A drone that dives to 10 m in fresh and salt water has flooded motors on dry pods, and this part closes a pod's end, carries the motor and takes away the heat of the speed controller inside. The pod is 38 mm square with 8 mm corners and has a 33 mm bore, 11 mm deep, with two opposite 2.9 mm holes for radial screws 3.8 mm below its end face. Outside sits a motor with four M3 threads on a 25 mm circle, a 4 mm shaft and three 1.8 mm leads, giving 11.5 N of thrust and up to 0.22 N m; the leads must reach a three-pin plug, 11.5 × 5.3 mm, in the dry pod without letting water creep along them, and the controller's bracket needs two M2.5 threads, 22 mm apart and 1.5 mm off the axis. That makes 160 a year.

Heat has to get from the dry side to the water, so the seat is aluminium, 6061-T6, anodised against salt. The spigot is turned, the 38 mm square flange milled.

The spigot is 32.9 mm across and 10 mm long. Its O-ring groove, 30.6 mm across, squeezes a 1.5 mm cord by 20%. The groove lies deeper than the two radial M2.5 screws, so these stay on the wet side and need no seals. The flange, 5 mm thick, rests on the pod's end and takes the water's push of 0.1 × π/4 × 33² = 86 N.

The leads enter through three 2.4 mm holes in the flange's edge and turn down into a cup 16 mm across and 13.5 mm deep. There they are potted together with the back of their plug, whose solid pins stop water that creeps along the strands. The motor's four screws come from the dry side, through 3.2 mm holes outside the cup, with a seal under each head.

The part in FreeCAD (millimetres):

```python
"""Motor seat. The flange's underside on z = 0; the spigot plugs the pod."""

import math

import FreeCAD as App
import Part
from FreeCAD import Vector

M25 = 2.5
M3_CLOSE = 3.2
LEAD_IN = 0.5
POD_W = 38
POD_CORNER = 8
SEAT_T = 5
SEAT_SPIGOT_D, SEAT_SPIGOT_L = 32.9, 10
SEAT_GROOVE_D, SEAT_GROOVE_W, SEAT_GROOVE_Z = 30.6, 2.2, -7  # O-ring squeezed 20%
SEAT_POCKET_D = 16
SEAT_POCKET_DEPTH = 13.5
SEAT_RELIEF_D, SEAT_RELIEF_DEPTH = 10, 0.5  # under the shaft's end
SEAT_SCREW_Z, SEAT_THREAD_L = -3.8, 4.5
PHASE_HOLE, PHASE_HOLES_Y, PHASE_HOLES_Z = 2.4, (-4.5, -1.5, 1.5), 2.2  # from the flange's outer edge into the cup
SPREADER_HOLES, SPREADER_THREAD_L = [(-11, -1.5), (11, -1.5)], 5.5
MOTOR_PCD = 25

r, root, end = SEAT_SPIGOT_D / 2, SEAT_GROOVE_D / 2, -SEAT_SPIGOT_L
upper, lower = SEAT_GROOVE_Z + SEAT_GROOVE_W / 2, SEAT_GROOVE_Z - SEAT_GROOVE_W / 2

flange = Part.makeBox(POD_W, POD_W, SEAT_T, Vector(-POD_W / 2, -POD_W / 2, 0))
flange = flange.makeFillet(POD_CORNER, [e for e in flange.Edges if e.BoundBox.ZLength > SEAT_T / 2])

# spigot with O-ring groove and lead-in
points = [(0, 0), (r, 0), (r, upper), (root, upper), (root, lower), (r, lower), (r, end + 2 * LEAD_IN), (r - LEAD_IN, end), (0, end), (0, 0)]
profile = Part.Face(Part.makePolygon([Vector(x, 0, z) for x, z in points]))
spigot = profile.revolve(Vector(0, 0, 0), Vector(0, 0, 1), 360)
seat = flange.fuse(spigot).removeSplitter()

holes = [Part.makeCylinder(SEAT_POCKET_D / 2, SEAT_POCKET_DEPTH, Vector(0, 0, end))]
for x, y in SPREADER_HOLES:
    holes.append(Part.makeCylinder(M25 / 2, SPREADER_THREAD_L, Vector(x, y, end)))
holes.append(Part.makeCylinder(SEAT_RELIEF_D / 2, SEAT_RELIEF_DEPTH, Vector(0, 0, SEAT_T - SEAT_RELIEF_DEPTH)))
for k in range(4):
    a = math.radians(45 + 90 * k)
    place = Vector(MOTOR_PCD / 2 * math.cos(a), MOTOR_PCD / 2 * math.sin(a), end - 1)
    holes.append(Part.makeCylinder(M3_CLOSE / 2, SEAT_T - end + 2, place))
for side in (1, -1):
    # from the thread's bottom out past the spigot
    bottom = Vector(0, side * (r - SEAT_THREAD_L), SEAT_SCREW_Z)
    holes.append(Part.makeCylinder(M25 / 2, SEAT_THREAD_L + 1, bottom, Vector(0, side, 0)))
for y in PHASE_HOLES_Y:
    holes.append(Part.makeCylinder(PHASE_HOLE / 2, POD_W / 2, Vector(0, y, PHASE_HOLES_Z), Vector(1, 0, 0)))

for hole in holes:
    seat = seat.cut(hole)

result = seat.removeSplitter()
Part.show(result)
```
